This wheel carries the compressor's second blade row and is one link in a rotor clamped by twelve studs. It turns at 3,000 rpm and passes on 1.6 MN m.

Measure from its front clamped face. The rear one lies 368 mm behind; both neighbours touch between radii 330 and 510 mm. The part ahead enters with a 660.08 mm pilot, 12 mm long; the wheel behind has a 660 mm recess, 15 mm deep. The studs, 91.9 mm thick at radius 420 mm, pull 2.6 MN each. The wheel must slide over them when 100 K warmer, yet support them at speed.

Thirty-two dovetail roots, 170 mm long, sit at radius 686 mm from the front face back. They are 24 mm wide at the neck and 42 mm at the base, 26 mm deep, and pull 1.1 MN each. Behind them the air's inner wall rises from radius 731 to 759 mm. The next row's roots, at radii 711 to 737 mm, must not creep forward. Twelve a year.

Two duties shape the wheel: holding 32 x 1.1 MN of blade pull, and passing torque by friction. It is turned from 34CrNiMo6, a steel that hardens deep enough for so thick a hub, and then slotted.

Bare faces at a friction of 0.15 would pass 12 x 2.6 MN x 0.15 x 0.42 m = 2.0 MN m, little more than the need. Sprayed with carbide, at 0.4, they pass 5.2 MN m.

A 110 mm web joins hub and rim. It stands 18 mm ahead of the middle, nearer the blades, and sloping haunches carry both ends of the rim. The bore is 300 mm.

The twelve 93 mm holes lie at radius 419.5 mm. Warmed by 100 K they move out 0.5 mm and centre on the studs; once cold, they leave 0.05 mm outside each stud, which then leans on the wheel. So warm, though, the wheel's own rear pilot grows from 660.08 to 660.9 mm and would not enter a cold 660 mm recess. So the wheel behind, which is already on the studs, is first warmed by 150 K. Its recess then measures 661.2 mm, which leaves 0.3 mm, and its holes still clear the studs by 0.4 mm. This wheel is warmed likewise before the part ahead is slid on. The stack is built without a pause, while the wheels farther back are still warm from their turn: in a cold recess, a pilot grown to 661.3 mm would be 1.3 mm too wide.

The slots stop at a shoulder 170 mm back. A 42 mm cutter leaves their ends half round, and square roots would stand 18 mm short of their place. So the blades' designer is asked to round the roots' rear ends alike, to a radius of 21 mm at the base and 12 mm at the neck, about one axis 21 mm ahead of the shoulder.

A drum that grows 1 mm at speed is stretched by some 280 MPa, and would crack from sharp corners. So the web's corners have 12 mm radii and those of the slots' floors 3 mm, and the floors lie 3 mm deeper to clear the roots. The rim's rear end reaches in to radius 714 mm and so shuts the next wheel's slots.

The model, in CadQuery:

```python
"""Compressor wheel 2. x runs forward along the shaft; the front clamped face lies at x = 3005."""

import cadquery as cq

HUB = [(3900, 630), (3560, 630), (2200, 820), (1370, 875), (60, 910)]
BLADES = {2: (2920, 170, 32), 3: (2572, 130, 40)}  # x, width, count
PLAY = 0.2
PLATFORM = 22
DOVETAIL = [(12, 6), (12, -4), (21, -20), (21, -26)]  # under each airfoil: half width, height over the wheel's seat
FLOOR_R, WEB_R = 3, 12  # radii of the inner corners; the slots' floors lie deeper by theirs, to clear the roots
BORE_R, PILOT_R, PILOT_L, PILOT_GRIP, CLAMP_R = 150, 330, 12, 0.04, 510
TIE_R = 420
TIES = 12
TIE_SOCKET_D = 92
TIE_HOLE, TIE_HOLE_R = TIE_SOCKET_D + 1, TIE_R - 0.5  # a wheel warmed by 100 K slides on with 0.5 all round; once cold, it backs the bolts as they are flung outward
WEB_SHARE, WEB_AHEAD, HAUNCH = 0.3, 0.05, 0.6  # a compressor wheel's web: thickness and place ahead of the middle, in parts of its rim; slope under the rim


def spaced(count):
    """Even angles round the shaft, from +y toward +z; the first is half a pitch from +y."""
    return [180 / count + 360 * k / count for k in range(count)]


def both_ends(points, middle=0):
    """A half outline and its image across the second axis."""
    return [*[(middle + u, v) for u, v in points], *[(middle - u, v) for u, v in reversed(points)]]


def radius_at(line, x):
    """The radius at x of a wall that is listed from front to rear."""
    (x0, r0), (x1, r1) = next((pair for pair in zip(line, line[1:]) if x >= pair[1][0]), line[-2:])
    return r0 + (r1 - r0) * (x - x0) / (x1 - x0)


def stretch(line, front, rear):
    """That wall from front to rear."""
    return [(x, radius_at(line, x)) for x in (front, *[x for x, _ in line if rear < x < front], rear)]


def pilot_recess(x):
    """The front of a wheel, from the bore out to its clamped face."""
    return [(x - PILOT_L - 3, BORE_R), (x - PILOT_L - 3, PILOT_R), (x, PILOT_R)]


def pilot(x, web_x):
    """The rear of a wheel, from its clamped face in to the bore. The pilot is shrunk into the next wheel, which is warmed by 150 K for it."""
    return [(x, PILOT_R + PILOT_GRIP), (x - PILOT_L + 2, PILOT_R + PILOT_GRIP), (x - PILOT_L, PILOT_R - 1), (x - PILOT_L, PILOT_R - 30),
            (web_x, PILOT_R - 30), (web_x, BORE_R)]


def faces_of(row):
    x, width, _ = row
    return x + width / 2, x - width / 2


def seat_r(stage):
    return round(radius_at(HUB, faces_of(BLADES[stage])[0])) - PLATFORM


def wheel_ends(stage):
    return faces_of(BLADES[stage])[0], faces_of(BLADES[stage + 1])[0]


def wheel_rim(stage):
    """A seat for the blades, then the drum under the next vanes, whose end shuts the following wheel's slots."""
    (front, rear), shoulder = wheel_ends(stage), faces_of(BLADES[stage])[1]
    return [(front, seat_r(stage)), (shoulder, seat_r(stage)), *stretch(HUB, shoulder, rear + 0.1), (rear + 0.1, round(radius_at(HUB, rear)) - 45)]


def wheel_section(stage):
    """The web stands under the middle of the rim's load, and haunches carry both its ends: at speed the drum grows 1 mm."""
    (front, rear), under = wheel_ends(stage), seat_r(stage) - 50
    length = front - rear
    neck = round(WEB_SHARE * length / 2)
    web = both_ends([(neck, CLAMP_R + 30), (neck, round(under - HAUNCH * (length / 2 - neck)))], round((front + rear) / 2 + WEB_AHEAD * length))
    return [*pilot_recess(front), (front, CLAMP_R), *web[:2], (front, under), *wheel_rim(stage), *web[2:], (rear, CLAMP_R),
            *pilot(rear, faces_of(BLADES[stage])[1] - 45)]


def root(form, r, play=0, deeper=0):
    """The outline (y, z) of a dovetail on a wheel of radius r."""
    *flank, (w, floor) = [(w + play, r + h) for w, h in form]
    return both_ends([*flank, (w, floor - play - deeper)])


stage = 2
front, rear = wheel_ends(stage)
slot_front, slot_rear = faces_of(BLADES[stage])

wheel = cq.Workplane("XY").polyline(wheel_section(stage)).close().revolve(360, (0, 0, 0), (1, 0, 0))
for x in {x for x, r in wheel_section(stage) if CLAMP_R < r < seat_r(stage) - 50}:  # the web's two faces
    wheel = wheel.edges(cq.selectors.BoxSelector((x - 1, -1, -1), (x + 1, 1, 1))).fillet(WEB_R)

tie_holes = (
    cq.Workplane("YZ", origin=(rear, 0, 0))
    .polarArray(TIE_HOLE_R, 180 / TIES, 360, TIES)
    .circle(TIE_HOLE / 2)
    .extrude(front - rear)
)
wheel = wheel.cut(tie_holes)

turn_x = slot_rear + DOVETAIL[-1][0]  # the form cutter stops here and leaves a half round end; the roots must be rounded alike
profile = root(DOVETAIL, seat_r(stage), PLAY, FLOOR_R)
flank = profile[:len(DOVETAIL)]
slot_end = (
    cq.Workplane("YZ", origin=(turn_x, 0, 0))
    .polyline([(0, flank[0][1]), *flank, (0, flank[-1][1])])
    .close()
    .revolve(180, (0, 0, 0), (0, 1, 0))
)
blade_slot = (
    cq.Workplane("YZ", origin=(turn_x, 0, 0))
    .polyline(profile)
    .close()
    .extrude(slot_front - turn_x)
    .union(slot_end)
    .faces("<Z")
    .edges("not |Y")
    .fillet(FLOOR_R)
)
for angle in spaced(BLADES[stage][2]):
    wheel = wheel.cut(blade_slot.rotate((0, 0, 0), (1, 0, 0), angle - 90))

result = wheel
```
